This housing joins a robot's upper arm to its forearm and holds the forearm's roll drive. Datum: elbow axis = Z, forearm along X, in mm.

- Fork cheeks: Z ±50.5.
- Elbow reducer: body 82, reaching in to Z 30; output 56 at Z 26, twelve M4 on 38, two 4 mm dowels on 23 along Y. Peak 157 N m.
- Trunnion at Z −48: pilot 45.8, six M3 on 53. The M4 screws enter on this side, with a steel ring 45 × 18 × 1.9 under their heads.
- Roll reducer, axis Y 50, Z 0: flange 84 seats at X 150, body 64 back to X 121.5, twelve M3 on 74.
- Roll motor: 40 square, X −40 to 49, centred on Y 5.6, Z −10. Its plate seats at X −40 on four M4: (Y, Z) 75, ±14; −26, 6; −26, −22; and two 4 mm dowels: 75, 0; −26, −8.
- A cap closes the back at X −50, on four M4: (Y, Z) 90, 0; 32, ±39; −47, 0.
- Bumpers hit at (X, Y) 122.5, 3.1 and 79.5, 97.1 with 6 kN.

IP54; 500 a year.

Two reducers and a motor have to sit inside one closed shell, so I cast it in A356 in sand and mill the seats. Walls are about 4 to 7 mm, thinnest round the elbow axis. At 96 mm wide it clears each cheek by 2.5 mm.

An 8 mm web carries the elbow reducer's output. Twelve M4 screws at 6.4 kN and a friction of 0.15 hold 12 × 6.4 × 0.15 × 19 = 219 N m, above the 157 N m peak. Their heads span 45 mm, so the 46 mm trunnion opening opposite lets them in, and their steel ring too. The ring is needed: a bare 7 mm head over its 4.5 mm hole would press on the web with 6400 / 22.6 = 283 MPa, and A356 yields near 200 MPa even when aged to T6. The dowel holes are reamed in the same clamping as the pilot.

The front narrows to a round neck of 94 mm, whose end seats the 84 mm reducer flange. The back stays open for the motor and its plate, which sits on two shelves. Ribs inside back up the wall where the bumpers strike.

CAD program (CadQuery, mm):

```python
"""Elbow housing."""

import math
import cadquery as cq

J4_OFFSET = 50  # J3 to the J4 axis
STOCK = 2  # on cast faces that are machined
DRAFT = 1.2
LEAD = 0.5  # lead-in chamfer
DRILL_POINT = 0.3  # of its diameter
PLAY = 0.04  # of a pilot in its seat
TIGHT = 0.02
SLIP = 0.03
PITCH = {3: 0.5, 4: 0.7}
CLEAR = {4: 4.5}
PX = (1, 0, 0)
NX = (-1, 0, 0)
NY = (0, -1, 0)
PZ = (0, 0, 1)
NZ = (0, 0, -1)


def turned(profile):
    """A solid of revolution about Z through corners (r, z)."""
    return cq.Workplane("XZ").polyline(profile).close().revolve(360, (0, 0, 0), (0, 1, 0))


def cutters(profile, way, spots):
    """One turned tool at each of the spots, which are the mouths; way leads into the metal."""
    tool = turned(profile).val()
    return cq.Compound.makeCompound([tool.moved(cq.Location(cq.Plane(spot, normal=way))) for spot in spots])


def tapped(m, depth, way, spots):
    pilot, end = (m - PITCH[m]) / 2, depth + 2 * PITCH[m]
    return cutters([(0, 0), (m / 2, 0), (m / 2, depth), (pilot, depth), (pilot, end), (0, end)], way, spots)


def drilled(d, depth, way, spots):
    """Through holes, which run out past the wall."""
    return cutters([(0, 0), (d / 2, 0), (d / 2, depth + 0.5), (0, depth + 0.5)], way, spots)


def reamed(d, depth, way, spots, through=False):
    deep = depth + 1 if through else depth
    pilot = round(d - 0.2, 1) / 2
    return cutters([(0, 0), (d / 2, 0), (d / 2, deep), (pilot, deep), (pilot, deep + 1), (0, deep + 1)], way, spots)


def bored(d, depth, way, spot):
    """A seat that fits, with its lead-in."""
    return cutters([(0, 0), (d / 2 + LEAD, 0), (d / 2, LEAD), (d / 2, depth), (0, depth)], way, [spot])


def recess(d, depth, way, spot):
    return cutters([(0, 0), (d / 2, 0), (d / 2, depth), (0, depth)], way, [spot])


def zero_mark(way, spot):
    """One of a pair of gauge holes, which lie in line across a joint at its zero"""
    return cutters([(0, 0), (1.5, 0), (1.5, 2), (0, 2 + DRILL_POINT * 3)], way, [spot])


def polar(r, angle, at=(0, 0)):
    return at[0] + r * math.cos(math.radians(angle)), at[1] + r * math.sin(math.radians(angle))


def circle_of(d, count, start=0, at=(0, 0)):
    return [polar(d / 2, start + 360 * k / count, at) for k in range(count)]


def on_z(z, points):
    return [(a, b, z) for a, b in points]


def on_x(x, points):
    return [(x, a, b) for a, b in points]


CUP_25_BODY, CUP_25_FRONT, CUP_25_OUT, CUP_25_OUT_PCD, CUP_25_PIN, CUP_25_PIN_PCD = 82, 36, 56, 38, 4, 23
HOLLOW_17_BODY, HOLLOW_17_PCD = 64, 74
ARM_SIDE = 62
ELBOW_BACK, J4_SEAT, NECK_R, ELBOW_W, DRUM_R, ELBOW_WALL = -50, 150, 47, 48, 56, 5
NECK = (J4_OFFSET - NECK_R, J4_OFFSET + NECK_R, NECK_R, 2)
ELBOW_END = (-54, 97, 46, 5)
ELBOW_ROWS = [
    (ELBOW_BACK - STOCK, *ELBOW_END),
    (-30, -52, 97.5, 46, 5),
    (0, -40, 98, 46, 5),
    (32, -16, 98, 46, 4.6),
    (64, 1, 98, 46, 4),
    (96, 4, 97.5, 46.5, 3),
    (128, *NECK),
    (J4_SEAT + STOCK, *NECK),
]
ELBOW_ROOM = [
    (ELBOW_BACK - 22, -48, 91, 40, 5),
    (ELBOW_BACK, -48, 91, 40, 5),
    (-30, -46, 92, 40.5, 5),
    (0, -33, 92.5, 40.5, 5),
    (32, -9, 92.5, 40.5, 4.6),
    (64, 7, 92.5, 40.5, 4),
    (96, 9.5, 92, 41, 3),
    (136, 9, 91, 41, 2),
]
CAP_SCREWS = [(90, 0), (32, 39), (-47, 0), (32, -39)]
J3_OUT, J3_WEB, J3_OPENING, J3_TRUNNION_PCD = ARM_SIDE - CUP_25_FRONT, 8, 46, 53
J4_PLATE_X = -40
J4_PLATE_SCREWS, J4_PLATE_DOWELS = [(75, 14), (75, -14), (-26, 6), (-26, -22)], [(75, 0), (-26, -8)]
J4_SHELVES = [(79, 0, 20, 48), (-33, -8, 26, 44)]  # middle, height, width
ELBOW_RIBS = [(113, 137, 0, 14), (73, 86, 85, 100)]  # inside, where the bumpers land: x and y from and to
ELBOW_HOLES = {
    "reducer room": recess(CUP_25_BODY + 3, ELBOW_W - J3_OUT - 3, NZ, (0, 0, ELBOW_W)),
    "J3 pilot": bored(CUP_25_OUT + PLAY, 3, NZ, (0, 0, J3_OUT + 3)),
    "J3 screws": drilled(CLEAR[4], J3_WEB, NZ, on_z(J3_OUT, circle_of(CUP_25_OUT_PCD, 12))),
    "J3 pins": reamed(CUP_25_PIN + SLIP, J3_WEB, NZ, on_z(J3_OUT, circle_of(CUP_25_PIN_PCD, 2, 90)), True),
    "trunnion seat": bored(J3_OPENING, 11, PZ, (0, 0, -ELBOW_W)),
    "J3 screw seat": recess(J3_OPENING - 0.4, STOCK + 1, PZ, (0, 0, J3_OUT - J3_WEB - STOCK - 1)),
    "trunnion screws": tapped(3, 7, PZ, on_z(-ELBOW_W, circle_of(J3_TRUNNION_PCD, 6))),
    "J4 reducer seat": bored(HOLLOW_17_BODY + PLAY, 15, NX, (J4_SEAT, J4_OFFSET, 0)),
    "J4 reducer screws": tapped(3, 8, NX, on_x(J4_SEAT, circle_of(HOLLOW_17_PCD, 12, 15, (J4_OFFSET, 0)))),
    "plate screws": tapped(4, 9.5, PX, on_x(J4_PLATE_X, J4_PLATE_SCREWS)),
    "plate dowels": reamed(4 - TIGHT, 7, PX, on_x(J4_PLATE_X, J4_PLATE_DOWELS)),
    "cap screws": tapped(4, 7, PX, on_x(ELBOW_BACK, CAP_SCREWS)),
    "J3 zero": zero_mark(PZ, (0, 62, -ELBOW_END[2])),
    "J4 zero": zero_mark(NY, (J4_SEAT - 3.5, J4_OFFSET + NECK_R, 0)),
}


def section(x, y0, y1, half, n):
    """A link's outline across X: n = 2 is an ellipse, 8 nearly square. Both halves lean in from z = 0 by the draft."""
    y, wide, lean, edges = (y0 + y1) / 2, (y1 - y0) / 2, math.tan(math.radians(DRAFT)) * half, []
    for high in (half, -half):
        fine = []
        for k in range(401):
            t = k * math.pi / 400
            rise = abs(math.sin(t)) ** (2 / n) if 0 < k < 400 else 0
            across = math.copysign(abs(math.cos(t)) ** (2 / n), math.cos(t))
            fine.append(cq.Vector(x, y + (wide - lean * rise) * across, high * rise))
        run = [0]
        for a, b in zip(fine, fine[1:]):
            run.append(run[-1] + (b - a).Length)
        points = [fine[0]]
        for k in range(1, 16):
            s = run[-1] * k / 16
            i = max(j for j, u in enumerate(run) if u <= s)
            points.append(fine[i] + (fine[i + 1] - fine[i]) * ((s - run[i]) / (run[i + 1] - run[i])))
        points.append(fine[-1])
        ways = [cq.Vector(0, -lean, way * high).normalized() * (run[-1] / 16) for way in (1, -1)]
        edges.append(cq.Edge.makeSpline(points, tangents=ways, parameters=list(range(17)), scale=False))
    return cq.Wire.assembleEdges(edges)


def between(rows, s, steps):
    """The row at s along the steps, on curves that pass through the rows and never overshoot them."""
    rates = [[(v - u) / h for u, v in zip(a, b)] for a, b, h in zip(rows, rows[1:], steps)]
    slopes = [rates[0], *([2 * p * q / (p + q) if p * q > 0 else 0 for p, q in zip(a, b)] for a, b in zip(rates, rates[1:])), rates[-1]]
    k = 0
    while k < len(steps) - 1 and s > steps[k]:
        s, k = s - steps[k], k + 1
    t, h = s / steps[k], steps[k]
    return [
        (1 + 2 * t) * (1 - t) ** 2 * a + t * (1 - t) ** 2 * h * p + t * t * (3 - 2 * t) * b + t * t * (t - 1) * h * q
        for a, b, p, q in zip(rows[k], rows[k + 1], slopes[k], slopes[k + 1])
    ]


def flowing(rows, count=16):
    """A smooth solid along X through the rows."""
    steps = [math.hypot(b[0] - a[0], max(abs(v - u) for u, v in zip(a[1:4], b[1:4]))) for a, b in zip(rows, rows[1:])]
    wires = [section(*between(rows, k * sum(steps) / (count - 1), steps)) for k in range(count)]
    return cq.Workplane(obj=cq.Solid.makeLoft(wires))


def slab(y, z, length, width, r, x0, x1):
    """A block with round corners, drawn across the link and rising along X."""
    return cq.Workplane("YZ", origin=(x0, y, z)).rect(length, width).extrude(x1 - x0).edges("|X").fillet(r)


def post(r, z0, z1, draft=2):
    """A round boss or core that narrows from z0 to z1."""
    return turned([(0, z0), (r, z0), (r - abs(z1 - z0) * math.tan(math.radians(draft)), z1), (0, z1)])


def block(x0, x1, y0, y1, z0, z1):
    return cq.Workplane(origin=(x0, y0, z0)).box(x1 - x0, y1 - y0, z1 - z0, centered=False)


def elbow_skin():
    wide = ELBOW_W + STOCK
    return (
        turned([(0, -wide), (DRUM_R - 0.6, -wide), (DRUM_R + 0.6, 0), (DRUM_R - 0.6, wide), (0, wide)])
        .intersect(block(ELBOW_BACK - STOCK + 0.5, 100, -100, 100, -100, 100))
        .union(flowing(ELBOW_ROWS))
    )


def elbow_core(prints=20):
    inner, cup = DRUM_R - ELBOW_WALL + 1, CUP_25_BODY / 2 + 1.5
    web = J3_OUT - J3_WEB
    core = (
        flowing(ELBOW_ROOM)
        .union(post(inner, -ELBOW_W + 10, J3_OUT - 4, 0).intersect(block(-30, 100, -100, 100, -100, 100)))
        .cut(post(cup + 6, J3_OUT - 3, 60, 0))
        .cut(post(inner + 2, -ELBOW_W + 10, -60, 0))
        .cut(turned([(0, web - STOCK), (22.5, web - STOCK), (23.5, web + 0.5), (34, J3_OUT - 2), (0, J3_OUT - 2)]))
        .cut(cq.Workplane("YZ", origin=(ELBOW_BACK - STOCK, 0, 0)).pushPoints(CAP_SCREWS).circle(6.5).extrude(STOCK + 12))
    )
    for rib in ELBOW_RIBS:
        core = core.cut(block(*rib, -ELBOW_W, ELBOW_W))
    for y, z, h, w in J4_SHELVES:
        core = core.cut(slab(y + math.copysign(8, y), z, h + 16, w, 4, J4_PLATE_X - STOCK, J4_PLATE_X + 13))
    j4_print = cq.Workplane("YZ", origin=(130, J4_OFFSET, 0)).circle(HOLLOW_17_BODY / 2 - STOCK).extrude(J4_SEAT + STOCK + prints - 130)
    return core.union(j4_print).union(post(J3_OPENING / 2 - STOCK, -30, -ELBOW_W - STOCK - prints))


def elbow_cup():
    return post(CUP_25_BODY / 2 - 0.5, ELBOW_W + 5, J3_OUT + 3 + STOCK)


J4_PLATE_ROOM = (24, -5, 114, 54, 7)

elbow = (
    elbow_skin()
    .cut(elbow_core())
    .cut(elbow_cup())
    .intersect(block(ELBOW_BACK, J4_SEAT, -100, 150, -ELBOW_W, ELBOW_W))
    .cut(slab(*J4_PLATE_ROOM, ELBOW_BACK - 1, J4_PLATE_X))
)
for holes in ELBOW_HOLES.values():
    elbow = elbow.cut(holes)

result = elbow
```
